- Central body of a steering servo: motor and potentiometer below, gears above. 100,000 a year.
- Datum: centre of the lower joint face, z up. Upper joint face z 21; chassis gap 41 × 20.5 mm.
- Motor, x -10.35: can 17 × 17, face z 17, nose 5 × 1, two 1.55 holes 10 apart. Weighs 17 g; knocks of 100 g.
- Its pinion: 3.5 across, z 18.3–20.3.
- Potentiometer, x 9.9: 9.5 square, face z 15, neck 5 × 2.2, shaft 3.5 upward; 1.7 screw at x 2.9, z 12.3.
- Output gear, x 9.9: bore 5.6, z 21.5–24.6, 38 N sideways.
- Gear pins, 1.47: x -1.35, with a 15.7 wheel from z 19 driven by the motor pinion; x -10.35, inside a 7.2 hollow, gear hub from z 23.5.
- Board: top z 0, holes 1.3 at x 12.5, y ±6.2.
- Lead neck: 5.4 × 2.7, z 1.2, end wall at +x.
- Four 1.7 screws pass through, 35.5 × 15.2.
- Covers: the top one's 1.1 wall fits round a lip on this part; the bottom one's lip, 0.6 high, fits inside this part's wall.

The gear axes, motor and potentiometer must keep their places, so one stiff moulding holds them all. Glass-filled nylon, injection moulded, suits the volume.

- A 1.2 mm deck joins the walls, which are 1.1 mm thick below it and 1.7 mm above. The core halves pull up and down, and the screw bores are cored from both ends.
- The output gear turns on a hollow 5.54 mm spigot, with 0.06 mm of play. At its foot, 38 N × 4.4 mm over a 12.6 mm³ section modulus gives 13 MPa.
- One gear pin stands directly above the motor pinion. A 6.4 mm post bridges the pinion to hold it, and is open on the side where the first wheel meshes.
- Press seats are faceted: the flats bear and the corners give the plastic room.
- Five crush ribs hold the can along most of its length. A 100 g knock on 17 g is 17 N, acting well below the short nose.
- Two pegged posts locate the board.

The part in build123d (millimetres):

```python
"""Middle case. z runs up from the servo's base, 3 mm below the brief's datum."""

from math import radians, tan
from typing import NamedTuple
from build123d import *

LENGTH, WIDTH, CORNER_R = 40.5, 20.2, 1.5  # at the lower seam
DRAFT, RIB_DRAFT = 0.5, 1.0
LOWER_SEAM, UPPER_SEAM, SEAM_BEVEL = 3.0, 24.0, 0.15
LEAD_IN = 0.3


class Stage(NamedTuple):
    module: float
    pinion: int
    wheel: int
    shift: float  # added to the pinion, taken from the wheel
    face: float
    pinion_thinning: float  # backlash, in modules
    wheel_thinning: float

    @property
    def centres(self):
        return self.module * (self.pinion + self.wheel) / 2

    @property
    def ratio(self):
        return self.wheel / self.pinion


STAGE_1 = Stage(0.3, 9, 51, 0.4, 1.0, 0, 0.2)  # motor to first gear; the finest hob is module 0.3
STAGE_2 = Stage(0.3, 10, 50, 0.4, 1.7, 0, 0.15)  # first to second gear
STAGE_3 = Stage(0.4, 10, 35, 0.4, 2.6, 0, 0.1)  # second to third gear
STAGE_4 = Stage(0.5, 12, 33, 0.2, 4.5, 0.18, -0.1)  # third gear to output; the acetal teeth are thickened at the glass-filled pinion's expense
OUTPUT_X = 9.9
MIDDLE_X = OUTPUT_X - STAGE_4.centres
MOTOR_X = MIDDLE_X - STAGE_1.centres
END_FLOAT = 0.1
FACE_GAP = 0.4
PIN_PLAY = 0.03
SPIGOT_PLAY = 0.06
CRUSH, PIN_CRUSH = 0.08, 0.02  # interference across the facets or ribs of a moulded seat, and of those at both ends of a gear pin
SEAT_FACETS, PIN_FACETS = 12, 8
GEARS_TOP = 33.0
OUTPUT_Z = THIRD_Z = GEARS_TOP - STAGE_3.face - FACE_GAP - STAGE_4.face  # undersides of the teeth
SECOND_Z = THIRD_Z - FACE_GAP - STAGE_2.face
FIRST_Z = SECOND_Z - FACE_GAP - STAGE_1.face
HUB_BORE = 5.6
HUB_Z = 24.5
GEAR_BORE = 1.5
PIN_BEVEL = 0.15
PIN_D = GEAR_BORE - PIN_PLAY
MIDDLE_PIN_Z, SHORT_PIN_Z = 20.5, 24.4
WALL, RIB_T, INNER_R, ROOT_R = 1.1, 1.0, 0.5, 0.3
LIP_T, LIP_H, LIP_PLAY, LIP_BEVEL = 0.5, 0.6, 0.1, 0.2
SEAM_INSET = (UPPER_SEAM - LOWER_SEAM) * tan(radians(DRAFT))
SCREW_X, SCREW_Y, COLUMN_R = 35.5, 15.2, 1.85
SCREW_HOLE_D = 1.9
SCREW_PILOT_D = 1.45
BORE_WAIST_Z = (LOWER_SEAM + UPPER_SEAM) / 2  # the core pins of the screw bores meet here
DECK_T, DECK_RIB_H = 1.2, 0.8
DECK_Z1 = FIRST_Z - FACE_GAP
DECK_Z0 = DECK_Z1 - DECK_T
COVE_TURN_R = 0.7
PIN_BOSS_D = 3.2
POST_D, POST_BORE, POST_FLAT, POST_ROOF_Z, POST_ROOF_T, POST_TOP = 6.4, 4.2, 1.1, 23.6, 1.0, 26.4
SPIGOT_D, SPIGOT_BORE, SPIGOT_TOP = HUB_BORE - SPIGOT_PLAY, 3.8, 27.5
CRADLE_Z, CRADLE_ANGLE, SEAT_PLAY = 7.0, 90, 0.15
CAN_RIB_ANGLES = (30, 90, 180, 270, 330)  # crush ribs round the motor, on the cradle and the walls
CAN_RIB_H, CAN_RIB_CREST, CAN_RIB_RAMP = 1.1, 0.4, 1.5
BOARD_POST_X, BOARD_POST_SPAN, BOARD_POST_D, BOARD_PEG_D = 12.5, 12.4, 2.2, 1.2
MOTOR_D, MOTOR_L, MOTOR_Z = 17.0, 17.0, 20.0  # z of its face
NOSE_D = 5.0
NOSE_H = 1.0
PEG_SPAN, PEG_D, PEG_TIP_D, PEG_H, PEG_RIB_W = 10.0, 1.4, 1.2, 1.0, 1.9
POT_W, POT_H, POT_Z, POT_R = 9.5, 4.2, 18.0, 0.6  # z of its face
POT_BUSH_D = 5.0
POT_FRAME_Z = 16.8
POT_EAR_X = -7.0
POT_EAR_T = 1.5
POT_BOSS_D = 4.0
BOARD_T = 0.8
BOARD_TOP = MOTOR_Z - MOTOR_L
BOARD_Z = BOARD_TOP - BOARD_T
LEAD_Z = 4.2
NOTCH_W = 5.4
NOTCH_R = 0.6
NOTCH_H = 2 * (LEAD_Z - LOWER_SEAM)
ON_BASE = (Align.CENTER, Align.CENTER, Align.MIN)
HANGING = (Align.CENTER, Align.CENTER, Align.MAX)


def lean(height, angle=DRAFT):
    """How far a drafted wall leans over its height."""
    return height * tan(radians(angle))


def level(z):
    return Plane.XY.offset(z)


def across(x):
    return Plane.YZ.offset(x)


def floor_of(part, z):
    """The part's widest level face at height z."""
    faces = [f for f in part.faces().filter_by(Plane.XY) if abs(f.center().Z - z) < 1e-4]
    return max(faces, key=lambda f: f.bounding_box().diagonal)


def rim(part, z):
    return floor_of(part, z).outer_wire().edges()


def circles(part, z, d):
    """The part's round edges of diameter d at height z."""
    return [e for e in part.edges().filter_by(GeomType.CIRCLE) if abs(e.arc_center.Z - z) < 1e-4 and abs(2 * e.radius - d) < 0.02]


def case_outline(inset=0.0):
    with BuildSketch() as outline:
        RectangleRounded(LENGTH - 2 * inset, WIDTH - 2 * inset, CORNER_R - inset)
    return outline.sketch


def case_room(inset, corner_r=INNER_R):
    """The inside of the case in plan, with a screw column in each corner."""
    column = COLUMN_R + inset - WALL
    with BuildSketch() as room:
        Rectangle(LENGTH - 2 * inset, WIDTH - 2 * inset)
        with GridLocations(SCREW_X + 4 * column, SCREW_Y + 4 * column, 2, 2):
            RectangleRounded(6 * column, 6 * column, column, mode=Mode.SUBTRACT)
        corners = [v for v in room.vertices() if abs(v.X) > LENGTH / 2 - inset - 0.01 or abs(v.Y) > WIDTH / 2 - inset - 0.01]
        fillet(corners, corner_r)
    return room.sketch


def chamber(inset, z0, z1):
    """A room of the case that opens downward."""
    with BuildPart() as room:
        extrude(level(z0) * case_room(inset), z1 - z0)
        draft(room.faces().filter_by(Plane.XY, reverse=True), level(z0), DRAFT)
        fillet(rim(room, z1), ROOT_R)
    return room.part


def tray(inset, floor):
    """A shallow room of the case that opens upward."""
    with BuildPart() as room:
        extrude(level(floor) * case_room(inset), 2 * LOWER_SEAM)
        fillet(rim(room, floor), ROOT_R)
    return room.part


def pilot_hole(d, depth):
    """Cored pilot for a thread-forming screw, with its lead-in at z = 0; d holds at half depth."""
    with BuildPart() as hole:
        Cone(d / 2 + lean(depth / 2), d / 2 - lean(depth / 2), depth, align=ON_BASE)
        Cone(d / 2 + LEAD_IN, d / 2, LEAD_IN, align=ON_BASE)
    return hole.part


def faceted_seat(d, depth, crush=CRUSH, facets=SEAT_FACETS, bevel=LIP_BEVEL):
    """Press seat for a round part, from its mouth at z = 0 upward; the facets bear and the corners give them room."""
    with BuildPart() as seat:
        with BuildSketch():
            RegularPolygon((d - crush) / 2, facets, major_radius=False)
        extrude(amount=depth)
        Cone(d / 2 + bevel, d / 2 - bevel, 2 * bevel, align=ON_BASE)
    return seat.part


def pin_seat(depth):
    return faceted_seat(PIN_D, depth, PIN_CRUSH, PIN_FACETS, PIN_BEVEL)


def seam_lip(z, inset, corner_r=INNER_R):
    """The lip that stands on a seam at height z and locates inside the next part's wall."""
    with BuildPart() as lip:
        extrude(level(z) * case_room(inset + LIP_PLAY, corner_r), LIP_H)
        chamfer(rim(lip, z + LIP_H), LIP_BEVEL)
    return lip.part


def post_window():
    """The room for the motor pinion, open toward the first gear."""
    floor = MOTOR_Z + NOSE_H
    with BuildPart() as window:
        with BuildSketch(level(floor)):
            with Locations((MOTOR_X, 0)):
                Circle(POST_BORE / 2)
                Rectangle(POST_FLAT + LIP_BEVEL, POST_BORE, align=(Align.MIN, Align.CENTER))
        extrude(amount=POST_ROOF_Z - floor, taper=RIB_DRAFT)
    return window.part


def can_ribs():
    """V ribs that grip the motor's can from its face to below its centre of mass. The flanks have draft, the narrow crests none; each starts with a ramp."""
    crest = (MOTOR_D - CRUSH) / 2
    apex = crest - CAN_RIB_CREST / 2
    with BuildPart() as ribs:
        with BuildSketch(level(DECK_Z0)):
            with Locations(*[Rotation(0, 0, angle) for angle in CAN_RIB_ANGLES]):
                Polygon((apex, 0), (apex + CAN_RIB_H, -CAN_RIB_H), (apex + CAN_RIB_H, CAN_RIB_H), align=None)
        extrude(amount=DECK_Z0 - CRADLE_Z, dir=(0, 0, -1), taper=DRAFT)
        Cylinder(crest, DECK_Z0, align=ON_BASE, mode=Mode.SUBTRACT)
        with Locations((0, 0, CRADLE_Z)):
            Cone(crest + 2 * LEAD_IN, crest - LEAD_IN, CAN_RIB_RAMP, align=ON_BASE, mode=Mode.SUBTRACT)
    return ribs.part


with BuildPart() as case:
    # walls, deck and locating lip
    extrude(level(LOWER_SEAM) * case_outline(), UPPER_SEAM - LOWER_SEAM, taper=DRAFT)
    chamfer(rim(case, LOWER_SEAM) + rim(case, UPPER_SEAM), SEAM_BEVEL)
    add(seam_lip(UPPER_SEAM, SEAM_INSET + WALL, COVE_TURN_R - LIP_PLAY))
    add(tray(SEAM_INSET + WALL + LIP_PLAY + LIP_T, DECK_Z1), mode=Mode.SUBTRACT)
    add(chamber(WALL, LOWER_SEAM, DECK_Z0), mode=Mode.SUBTRACT)

    # on the deck: output spigot with its ribs, middle pin boss, and the post over the motor pinion
    with BuildSketch(level(DECK_Z1)):
        with Locations((OUTPUT_X, 0)):
            Rectangle(WALL, WIDTH - 2 * WALL)
            Rectangle(LENGTH / 2 - WALL - OUTPUT_X, WALL, align=(Align.MIN, Align.CENTER))
    extrude(amount=DECK_RIB_H)
    with Locations((OUTPUT_X, 0, DECK_Z1)):
        Cone(SPIGOT_D / 2 + lean(HUB_Z - DECK_Z1), SPIGOT_D / 2, HUB_Z - DECK_Z1, align=ON_BASE)
    with Locations((OUTPUT_X, 0, HUB_Z)):  # no draft where the gear runs
        Cylinder(SPIGOT_D / 2, SPIGOT_TOP - HUB_Z, align=ON_BASE)
    chamfer(rim(case, SPIGOT_TOP), LEAD_IN)
    with Locations((MIDDLE_X, 0, MOTOR_Z)):
        Cylinder(PIN_BOSS_D / 2, FIRST_Z - END_FLOAT - MOTOR_Z, align=ON_BASE)
    with BuildSketch(level(DECK_Z1)):
        with Locations((MOTOR_X, 0)):
            Circle(POST_D / 2)
        with Locations((MOTOR_X + POST_FLAT, 0)):
            Rectangle(POST_D, POST_D, align=(Align.MIN, Align.CENTER), mode=Mode.SUBTRACT)
    extrude(amount=POST_ROOF_Z + POST_ROOF_T - DECK_Z1, taper=RIB_DRAFT)
    with Locations((MOTOR_X, 0, POST_ROOF_Z)):
        Cylinder(PIN_BOSS_D / 2, POST_TOP - POST_ROOF_Z, align=ON_BASE)

    # under the deck: motor seat with two pegs, the cradle and the ribs round the can
    with BuildSketch(level(MOTOR_Z)):
        with Locations((MOTOR_X, 0)):
            Circle(NOSE_D / 2 + WALL)
            SlotCenterToCenter(PEG_SPAN, PEG_RIB_W, rotation=90)
    extrude(amount=DECK_Z0 - MOTOR_Z)
    with Locations((MOTOR_X, 0, MOTOR_Z)), GridLocations(0, PEG_SPAN, 1, 2):
        Cone(PEG_TIP_D / 2, PEG_D / 2, PEG_H, align=HANGING)
    cradle_t = RIB_T + 2 * lean(DECK_Z0 - CRADLE_Z)
    with BuildSketch(level(DECK_Z0)):
        with BuildLine(mode=Mode.PRIVATE):
            bow = CenterArc((MOTOR_X, 0), MOTOR_D / 2 + SEAT_PLAY + cradle_t / 2, -CRADLE_ANGLE / 2, CRADLE_ANGLE)
        SlotArc(bow, cradle_t)
    extrude(amount=DECK_Z0 - CRADLE_Z, dir=(0, 0, -1), taper=DRAFT)
    with Locations((MOTOR_X, 0)):
        add(can_ribs())

    # under the deck: potentiometer seat, frame and screw boss
    with Locations((OUTPUT_X, 0, POT_Z)):
        Cylinder(POT_BUSH_D / 2 + WALL, DECK_Z0 - POT_Z, align=ON_BASE)
    with BuildPart() as frame:
        pocket = POT_W + 2 * SEAT_PLAY
        with BuildSketch(level(POT_FRAME_Z)):
            with Locations((OUTPUT_X, 0)):
                RectangleRounded(pocket + 2 * RIB_T, pocket + 2 * RIB_T, POT_R + RIB_T)
                RectangleRounded(pocket, pocket, POT_R, mode=Mode.SUBTRACT)
        extrude(amount=DECK_Z0 - POT_FRAME_Z)
        draft(frame.faces().filter_by(Plane.XY, reverse=True), -level(POT_FRAME_Z), RIB_DRAFT)
    boss_z = POT_Z - POT_H + POT_EAR_T
    with Locations((OUTPUT_X + POT_EAR_X, 0, boss_z)):
        Cone(POT_BOSS_D / 2, POT_BOSS_D / 2 + lean(DECK_Z0 - boss_z, RIB_DRAFT), DECK_Z0 - boss_z, align=ON_BASE)

    # two posts, whose pegs locate the board
    with Locations((BOARD_POST_X, 0, BOARD_TOP)), GridLocations(0, BOARD_POST_SPAN, 1, 2):
        Cone(BOARD_POST_D / 2, BOARD_POST_D / 2 + lean(DECK_Z0 - BOARD_TOP), DECK_Z0 - BOARD_TOP, align=ON_BASE)
        Cylinder(BOARD_PEG_D / 2, BOARD_T - END_FLOAT, align=HANGING)
    chamfer(circles(case, BOARD_Z + END_FLOAT, BOARD_PEG_D), LIP_BEVEL)

    # seats and holes
    with Locations((OUTPUT_X + POT_EAR_X, 0, boss_z)):
        add(pilot_hole(SCREW_PILOT_D, DECK_Z0 - boss_z), mode=Mode.SUBTRACT)
    with Locations((OUTPUT_X, 0, POT_Z)):
        add(faceted_seat(POT_BUSH_D, DECK_Z0 - POT_Z), mode=Mode.SUBTRACT)
    with Locations((OUTPUT_X, 0, DECK_Z0)):
        Cone(SPIGOT_BORE / 2 + lean(SPIGOT_TOP - DECK_Z0, RIB_DRAFT), SPIGOT_BORE / 2, SPIGOT_TOP - DECK_Z0, align=ON_BASE, mode=Mode.SUBTRACT)
    with Locations((MOTOR_X, 0, MOTOR_Z)):
        add(faceted_seat(NOSE_D, NOSE_H + SEAT_PLAY), mode=Mode.SUBTRACT)
    add(post_window(), mode=Mode.SUBTRACT)
    for x, top, floor in ((MIDDLE_X, FIRST_Z - END_FLOAT, MIDDLE_PIN_Z), (MOTOR_X, POST_TOP, SHORT_PIN_Z)):
        with Locations(Location((x, 0, top), (180, 0, 0))):
            add(pin_seat(top - floor), mode=Mode.SUBTRACT)
    flare = lean(BORE_WAIST_Z - LOWER_SEAM)
    with Locations((0, 0, BORE_WAIST_Z)), GridLocations(SCREW_X, SCREW_Y, 2, 2):
        Cone(SCREW_HOLE_D / 2, SCREW_HOLE_D / 2 + flare, UPPER_SEAM - BORE_WAIST_Z, align=ON_BASE, mode=Mode.SUBTRACT)
        Cone(SCREW_HOLE_D / 2 + flare, SCREW_HOLE_D / 2, BORE_WAIST_Z - LOWER_SEAM, align=HANGING, mode=Mode.SUBTRACT)

    # notch for the strain relief
    with BuildSketch(across(LENGTH / 2)):
        with Locations((0, LOWER_SEAM)):
            RectangleRounded(NOTCH_W, 2 * NOTCH_H, NOTCH_R)
    extrude(amount=2 * WALL, both=True, mode=Mode.SUBTRACT)

result = case.part
```
